Rigid shell of a soft robotic hand; five a year. Datum: wrist-face centre, z to the fingertips, y palmward, x to the little finger.

- Wrist mount: oval hole, half axes 30.6 × 22.6, z −2 to 7.
- Digits: 18 wide, back R9, flat 9 from the axis, seated 10 deep and glued; behind each an air spigot, Ø9 × 10.
- Finger mouths at z 90: x ±9.75, y −6, splayed 1.5°; x ±29.25, y −5, splayed 4.5°.
- Thumb mouth: (−46.5, 8, 49), 49° off z, 24° palmward, rolled 35°.
- Plugs, 5.1 × 2.5 × 14, from 6 behind each digit's root: (±3.35, −4.65), (±5.85, 0.35), (±6.5, 6.4).
- Clear snap-in back cover: 1.6 thick, z 22 to 78, long edges y −10.5 to −14, side catches at z 49, lifted by fingernail.
- Cable grommet: 2 mm bead from z 1.5.

Loads: 50 N on the knuckles at z 84, from back or side; 40 N on the cover. Knuckles at most 90 wide.

Five angled sockets in a hollow shell, five times a year, call for resin printing. The shell stands on its knuckle face in the printer.

The handshake's moment grows toward the wrist, to 50 × 77 = 3.85 N·m at z 7. So the wall grows from 2.3 mm at the knuckle bar to 3.8 at the collar. A 0.6 mm step in the collar stops on the wrist mount.

The bar is 81 mm wide. Neighbouring sockets leave 1.4 mm between them at the mouth, before the 0.4 mm lead-in, and 0.9 at the digits' roots. Each socket has 0.05 mm of play and a shoulder behind the digit, 0.5 mm round the back and 1.5 in the middle of the palm side. Past it the way stays open for the plugs.

The cover lies in a rebate on a 1.5 mm wide lip. At the bar the rebate would leave only 0.65 mm of wall, so the lip is built up inward to 1.5. The opening's corners at the collar are round, R3.5, because the bending gathers there. Two small rails take the cover's catches.

The part in build123d (millimetres):

```python
"""Palm."""

import functools
import math
from build123d import *

DIGIT_D = 18
DIGIT_R = DIGIT_D / 2
DIGIT_CORNER = 1
SEAT_L = 10  # length that sits in the socket
GUIDES = {"top": (3.35, -4.65, 45), "middle": (5.85, 0.35, 0), "bottom": (6.5, 6.4, 0)}
DIODES = [(kind, 1) for kind in reversed(GUIDES)] + [(kind, -1) for kind in GUIDES]
LEAD_PITCH = 2.54
PLUG_L, PLUG_Z = 14, -6
COLLAR_A, COLLAR_B, COLLAR_L = 31, 23, 22  # half axes of the oval
COLLAR_SPLITS = (30, 150, 190, 232, 308, 350, 390)  # where the six faces of the palm start on the oval
COLLAR_STEP = 0.6  # shoulder for the wrist ring
WALL, ROOT_WALL = 2.3, 3.8  # at the bar, and at the collar, where a handshake bends the palm most
BAR_Z, BAR_L = 78, 12
KNUCKLE_Z = BAR_Z + BAR_L
BAR_W, BAR_BACK_Y, BAR_PALM_Y = 81, -20, 5.5
FINGER_PITCH, FINGER_FAN = 19.5, 3
INNER_Y, OUTER_Y = -6, -5  # middle and ring; index and little finger
SEAT_PLAY = 0.05  # round a digit in its socket; the digit's fabric cuff is sunk 0.15 in it, which leaves a glue line of 0.2 there
LEDGE_BACK, LEDGE_PALM, LEDGE_W = 0.5, 1.5, 7  # shoulder behind each digit
PLUG_WAY, PLUG_PLAY = 8, 0.5  # cleared behind each finger, and round the plugs next to the wall
LEAD_IN = 0.4
GROMMET_Z = 1.5
BEAD_W, GROOVE_R = 2, 0.5  # its bead lies in a groove inside the wrist plate, which leaves the wall whole where the collar leaves the ring
THUMB_AT = (-46.5, 8, 49)
THUMB_OUT, THUMB_LEAN, THUMB_ROLL = 49, 24, 35
BOSS = ((0, 1.1), (11, 2.2), (40, 0.4))  # depth behind the thumb's mouth, wall
BLEND = ((-0.3, 1.2), (0.3, 0.3), (1.2, -0.3), (-0.8, -0.8))  # round the boss's root, off the boss and off the palm: three points of the hollow face, and one under it
THUMB_WAY = ((SEAT_L, -LEDGE_BACK), (31, -0.8), (42, -4))  # depth, and how the way for the thumb's plugs and wires narrows
WINDOW_T = 1.6
WINDOW_BED = 0.05
WINDOW_LIP = 1.5
BAR_LIP_T = 1.5  # the lip under the window's end at the knuckle bar
WINDOW_Y = (-10.5, -14)  # its long edges at the collar and at the bar
WINDOW_R = 5  # its corners at the collar
CATCH_Z = 49
CATCH_L = 4
CATCH_RAMP, CATCH_HOLD = 20, 60  # lead-in and holding face, from the way in
ARM_L = 12
RAIL_L, RAIL_PROUD, RAIL_H = 7, 0.4, 1.5
NOTCH_L, NOTCH_H = 10, 1.5  # for a fingernail, at the catch on the thumb's side
PLATE_Z = -2
PLATE_T = 6
RING_Z = PLATE_Z + PLATE_T
RING_T = 3
FINGERS = {"Index": (-1.5, OUTER_Y), "Middle": (-0.5, INNER_Y), "Ring": (0.5, INNER_Y), "Little": (1.5, OUTER_Y)}
MOUTH = {name: Pos(k * FINGER_PITCH, y, KNUCKLE_Z) * Rot(Y=k * FINGER_FAN) for name, (k, y) in FINGERS.items()}
MOUTH["Thumb"] = Pos(THUMB_AT) * Rot(Z=-THUMB_LEAN) * Rot(Y=-THUMB_OUT) * Rot(Z=-THUMB_ROLL)
ROOT = {name: mouth * Pos(Z=-SEAT_L) for name, mouth in MOUTH.items()}


def digit_section(grow=0.0):
    """Round back, flat palm face."""
    r = DIGIT_R + grow
    with BuildSketch() as section:
        with BuildLine():
            ThreePointArc((-r, 0), (0, -r), (r, 0))
            FilletPolyline((r, 0), (r, r), (-r, r), (-r, 0), radius=DIGIT_CORNER + grow)
        make_face()
    return section.sketch


def diode_place(kind, side):
    """An LED (side 1) or photodiode (side -1) in the digit's frame; its leads stand round the spigot."""
    x, y, turn = GUIDES[kind]
    return Pos(side * x, y) * Rot(Z=side * (90 - turn))


def plug_place(kind, side):
    return diode_place(kind, side) * Pos(Z=PLUG_Z)


def collar_wire(inset):
    return Wire([Edge.make_ellipse(COLLAR_A - inset, COLLAR_B - inset, Plane.XY.offset(COLLAR_L), a, b) for a, b in zip(COLLAR_SPLITS, COLLAR_SPLITS[1:])])


def bar_wire(inset):
    """Flat on the palm side; the back is an arch that runs into two corners round the outer fingers."""
    x = 1.5 * FINGER_PITCH
    corner = BAR_W / 2 - x
    lean = 2 * math.atan((OUTER_Y - corner - BAR_BACK_Y) / x)
    r, y = corner - inset, BAR_PALM_Y - inset
    rim = lambda side, angle: (side * (x + r * math.sin(angle)), OUTER_Y - r * math.cos(angle), BAR_Z)
    foot = lambda side: (side * (x + r), y, BAR_Z)
    return Wire([
        Edge.make_line(foot(1), foot(-1)),
        Edge.make_line(foot(-1), rim(-1, math.pi / 2)),
        Edge.make_three_point_arc(rim(-1, math.pi / 2), rim(-1, math.pi / 4), rim(-1, lean)),
        Edge.make_three_point_arc(rim(-1, lean), (0, BAR_BACK_Y + inset, BAR_Z), rim(1, lean)),
        Edge.make_three_point_arc(rim(1, lean), rim(1, math.pi / 4), rim(1, math.pi / 2)),
        Edge.make_line(rim(1, math.pi / 2), foot(1)),
    ])


@functools.cache
def palm_loft(inset, root_inset=None):
    """The palm between collar and knuckle bar, so far under its skin; at the collar that may be further."""
    return Solid.make_loft([collar_wire(root_inset or inset), bar_wire(inset)], ruled=True)


def boss_sections(grow=0.0):
    return [digit_section(wall + grow).moved(MOUTH["Thumb"] * Pos(Z=-depth)) for depth, wall in BOSS]


def boss_foot(grow, lift, count=48):
    """The line in which the thumb's boss, so much fatter, meets the skin of palm and collar, so much higher."""
    skin = (palm_loft(-lift) + Solid.extrude(Face(collar_wire(-lift)), (0, 0, -COLLAR_L))).shell()
    rims, points = [section.wire() for section in boss_sections(grow)], []
    for k in range(count):
        line = [rim @ (k / count) for rim in rims]
        hits = [hit for a, b in zip(line, line[1:]) for hit, _ in skin.find_intersection_points(Axis(a, b - a)) if (hit - a).dot(b - hit) >= 0]
        points.append(hits[0])
    return Wire([Edge.make_spline(points, periodic=True, parameters=list(range(count + 1)))])


@functools.cache
def boss_blend():
    """The hollow blend between boss and palm."""
    high, middle, low, under = (boss_foot(*point) for point in BLEND)
    shells = [Shell.make_loft(lines) for lines in ((high, middle, low), (low, under), (under, high))]
    return Solid(Shell([face for shell in shells for face in shell.faces()]))


def back_of_hand(margin):
    """All that lies above the window's long edges, less a margin all round."""
    (y0, y1), z0, z1 = WINDOW_Y, COLLAR_L + margin, BAR_Z - margin
    with BuildPart() as zone:
        with BuildSketch(Plane.YZ) as outline:
            Polygon((y0 - margin, z0), (y1 - margin, z1), (-2 * COLLAR_B, z1), (-2 * COLLAR_B, z0), align=None)
            fillet(outline.vertices().sort_by(Axis.X)[-1], WINDOW_R - margin)
        extrude(amount=BAR_W, both=True)
    return zone.part


def way_section(grow):
    """The way for a digit's spigot and plugs: round the back and in the middle of the palm side it leaves a shoulder."""
    with BuildSketch() as way:
        Circle(DIGIT_R + grow)
        Rectangle(2 * DIGIT_D, DIGIT_D, align=(Align.CENTER, Align.MIN))
        with Locations((0, DIGIT_R)):
            Rectangle(LEDGE_W, 2 * LEDGE_PALM, mode=Mode.SUBTRACT)
        add(digit_section(SEAT_PLAY), mode=Mode.INTERSECT)
    return way.sketch


def socket(name):
    """A digit's seat, the shoulder that it stops on, and the way behind; the mouth is on z = 0."""
    with BuildPart() as room:
        extrude(digit_section(SEAT_PLAY).moved(Pos(Z=-SEAT_L)), SEAT_L + 1, dir=(0, 0, 1))
        if name == "Thumb":
            loft([way_section(grow).moved(Pos(Z=-depth)) for depth, grow in THUMB_WAY], ruled=True)
        else:
            extrude(way_section(-LEDGE_BACK).moved(Pos(Z=-SEAT_L)), PLUG_WAY, dir=(0, 0, -1))
    return room.part


def window_edge(margin, body, side, z):
    """Where the long edge of back_of_hand(margin) meets the palm's skin or its hollow."""
    y = WINDOW_Y[0] + (z - COLLAR_L - margin) / (BAR_Z - COLLAR_L - 2 * margin) * (WINDOW_Y[1] - WINDOW_Y[0]) - margin
    hits = body.shell().find_intersection_points(Axis((0, y, z), (1, 0, 0)))
    return max((point for point, _ in hits), key=lambda point: side * point.X)


@functools.cache
def catch_plane():
    """Across the lip of the opening, at the catch on the little finger's side: x outward, y the window's way in, z along the lip."""
    first, middle, last = (window_edge(WINDOW_LIP, palm_loft(WALL, ROOT_WALL), 1, CATCH_Z + z) for z in (-ARM_L, 0, CATCH_L))
    return Plane(middle, Axis.Y.direction.cross(last - first), last - first)


@functools.cache
def catch_rails():
    """Each has a lead-in above and a holding face below, and runs out into the wall."""
    ramp, hold = (math.tan(math.radians(angle)) for angle in (CATCH_RAMP, CATCH_HOLD))
    with BuildPart() as rails:
        with BuildSketch(catch_plane()):
            Polygon((0, 0), (2 * WALL, 0), (2 * WALL, RAIL_H + (2 * WALL + RAIL_PROUD) / hold), (-RAIL_PROUD, RAIL_H), (-RAIL_PROUD, RAIL_PROUD / ramp), align=None)
        extrude(amount=RAIL_L / 2, both=True)
        mirror(about=Plane.YZ)
        add(palm_loft(WALL - LEAD_IN), mode=Mode.INTERSECT)
    return rails.part


def bar_lip():
    """The window is almost flat at the knuckle bar, so the lip there takes most of a thumb's push."""
    with BuildPart() as lip:
        extrude(Face(bar_wire(WINDOW_T / 2), [bar_wire(WINDOW_T + WINDOW_BED + BAR_LIP_T)]), WINDOW_LIP, dir=(0, 0, -1))
        add(back_of_hand(0), mode=Mode.INTERSECT)
    return lip.part


def nail_notch():
    """It lays the window's edge bare."""
    first, last = (window_edge(0, palm_loft(0), -1, CATCH_Z + z) for z in (-NOTCH_L / 2, NOTCH_L / 2))
    with BuildPart() as notch:
        with BuildSketch(Plane((first + last) / 2, last - first, (last - first).cross(Axis.Y.direction))):
            SlotOverall(NOTCH_L, 2 * NOTCH_H)
        extrude(amount=2 * WALL, both=True)
        add(palm_loft(WINDOW_T - LEAD_IN), mode=Mode.SUBTRACT)
    return notch.part


@functools.cache
def make_palm():
    """The wall grows toward the wrist; the opening has round corners there, and its frame runs unbroken past the thumb's boss. 50 N on a knuckle gives 15 MPa in those corners, half of what the resin springs back from."""
    with BuildPart() as rebate:
        add(back_of_hand(0))
        add(palm_loft(WINDOW_T + WINDOW_BED), mode=Mode.SUBTRACT)
    with BuildPart() as groove:
        with BuildSketch(Plane.XY.offset(GROMMET_Z)):
            Ellipse(COLLAR_A - WALL, COLLAR_B - WALL)
        extrude(amount=BEAD_W)
        fillet(groove.edges().filter_by(GeomType.ELLIPSE), GROOVE_R)
    with BuildPart() as palm:
        # collar, with a step for ring and plate
        with BuildSketch():
            Ellipse(COLLAR_A - COLLAR_STEP, COLLAR_B - COLLAR_STEP)
        extrude(amount=RING_Z + RING_T)
        chamfer(palm.edges().group_by(Axis.Z)[0], LEAD_IN)
        with BuildSketch(Plane.XY.offset(RING_Z + RING_T)):
            Ellipse(COLLAR_A, COLLAR_B)
        extrude(amount=COLLAR_L - RING_Z - RING_T)
        # palm, knuckle bar and thumb boss
        add(palm_loft(0))
        extrude(Face(bar_wire(0)), BAR_L, dir=(0, 0, 1))
        loft(boss_sections(), ruled=True)
        add(boss_blend())
        # hollow, open at the wrist, with a groove for the grommet's bead
        add(palm_loft(WALL, ROOT_WALL), mode=Mode.SUBTRACT)
        with BuildSketch():
            Ellipse(COLLAR_A - ROOT_WALL, COLLAR_B - ROOT_WALL)
        extrude(amount=COLLAR_L, mode=Mode.SUBTRACT)
        add(groove.part, mode=Mode.SUBTRACT)
        # window opening with its rebate, catch rails, lip at the bar and nail notch
        add(catch_rails())
        add(bar_lip())
        add(rebate.part, mode=Mode.SUBTRACT)
        add(nail_notch(), mode=Mode.SUBTRACT)
        add(back_of_hand(WINDOW_LIP), mode=Mode.SUBTRACT)
        # sockets
        for name, mouth in MOUTH.items():
            add(socket(name).moved(mouth), mode=Mode.SUBTRACT)
        knuckles = palm.faces().filter_by(Plane.XY).sort_by(Axis.Z)[-1]
        chamfer(knuckles.edges(), LEAD_IN)
        thumb = palm.faces().filter_by(Plane(MOUTH["Thumb"])).sort_by(Axis.Z.located(MOUTH["Thumb"]))[-1]
        chamfer(thumb.inner_wires()[0].edges(), LEAD_IN)
        # room for the plugs that lie next to the wall
        with Locations(*[root * plug_place(kind, side) * Pos(Z=-PLUG_L / 2) for name, root in ROOT.items() for kind, side in DIODES if name in FINGERS or kind == "bottom"]):
            Box(2 * LEAD_PITCH + 2 * PLUG_PLAY, LEAD_PITCH + 2 * PLUG_PLAY, PLUG_L + 2 * PLUG_PLAY, mode=Mode.SUBTRACT)
    return palm.part


result = make_palm()
```
